- Holds the turning leash eye on the frame of a dog-leash clip; 200,000 a year.
- Datum: the frame's bearing face on the pin's axis, heights toward the leash.
- Frame: 5.1 mm hole from 0 to 6. Below the face, a flat wall 3.1 mm to one side must stop the pin turning; opposite, a corner radius begins 2.9 mm from the axis.
- Eye: 5.1 mm hole, 4.5 mm thick, with 1 mm of end play.
- Above it, two washers (5 mm bore, 1.6 mm together), then a C-shaped collar crimped on: 3 mm bore, 1.5 mm thick, its loaded upper face at 14.6.
- The leash needs the space above 18.
- Axial pull 1 kN in use; must not break at 3.9 kN.
- Rain, mud and road salt.

The collar needs a groove, and the groove sets the strength. A 3 mm neck has 7.07 mm², so 3.9 kN gives 552 MPa. Hardened stainless 420 carries that; its resistance to salt has to be tested.

The pin is cold-headed from wire. The shank is 4.9 mm, for a free fit in the 5.1 mm holes. The head is 8.4 mm across and trimmed to flats 6 mm apart: one flat stands 0.1 mm from the frame's wall and stops rotation, while the full width bears at front and back. The root radius of 0.2 mm is sunk into the head, so that it clears the hole's edge.

The groove is turned 1.55 mm wide, which leaves the collar 0.05 mm and no room to tip. Beyond it stand 2 mm of tail. In shear that is π × 3 × 2 = 18.8 mm², or 207 MPa at 3.9 kN. The tail ends at 16.6 mm, below the leash, with a 0.5 mm radius.

The part in CadQuery (millimetres):

```python
"""Swivel pin."""

import cadquery as cq

BOSS_Z = 56.5
BOSS_H = 6
EYE_BASE_H = 4.5
PIN_D, PIN_HEAD_W, PIN_HEAD_H, PIN_TAIL, PIN_EDGE_R = 4.9, 6, 2.3, 2, 0.5
PIN_CROWN_D, PIN_CROWN_H = 5, 0.7
PIN_HEAD_D = 8.4  # the head is trimmed to two flats, and bears on the boss at front and back
PIN_NECK_D = 3
PIN_NECK_L = 1.55
PIN_ROOT_R = 0.2
WASHER_T = 0.8
WASHERS = 2
COLLAR_T = 1.5
END_PLAY = 1
EYE_Z = BOSS_Z + BOSS_H + END_PLAY
WASHER_Z = EYE_Z + EYE_BASE_H
COLLAR_Z = WASHER_Z + WASHERS * WASHER_T
PIN_GRIP = COLLAR_Z + COLLAR_T - BOSS_Z  # from the head to the flank that the collar bears on


def headed_pin():
    return (
        cq.Workplane("XZ")
        .moveTo(0, -PIN_HEAD_H)
        .lineTo(PIN_CROWN_D / 2, -PIN_HEAD_H)
        .lineTo(PIN_HEAD_D / 2, PIN_CROWN_H - PIN_HEAD_H)
        .lineTo(PIN_HEAD_D / 2, 0)
        .lineTo(PIN_D / 2 + 2 * PIN_ROOT_R, 0)
        # the root's radius is sunk into the head, clear of the hole's edge
        .threePointArc((PIN_D / 2 + PIN_ROOT_R, -PIN_ROOT_R), (PIN_D / 2, 0))
        .lineTo(PIN_D / 2, PIN_GRIP + PIN_TAIL)
        .lineTo(0, PIN_GRIP + PIN_TAIL)
        .close()
        .revolve(360, (0, 0), (0, 1))
        .edges(">Z")
        .fillet(PIN_EDGE_R)
        .edges(cq.selectors.RadiusNthSelector(-1))
        .fillet(PIN_ROOT_R)
    )


neck = (
    cq.Workplane("XY", origin=(0, 0, PIN_GRIP - PIN_NECK_L))
    .circle(PIN_D)
    .circle(PIN_NECK_D / 2)
    .extrude(PIN_NECK_L)
    .edges(cq.selectors.RadiusNthSelector(0))
    .fillet(PIN_ROOT_R)
)

pin = (
    headed_pin()
    .intersect(cq.Workplane("XY").box(PIN_HEAD_W, 2 * PIN_HEAD_D, 4 * PIN_GRIP))
    .cut(neck)
)

result = pin
```
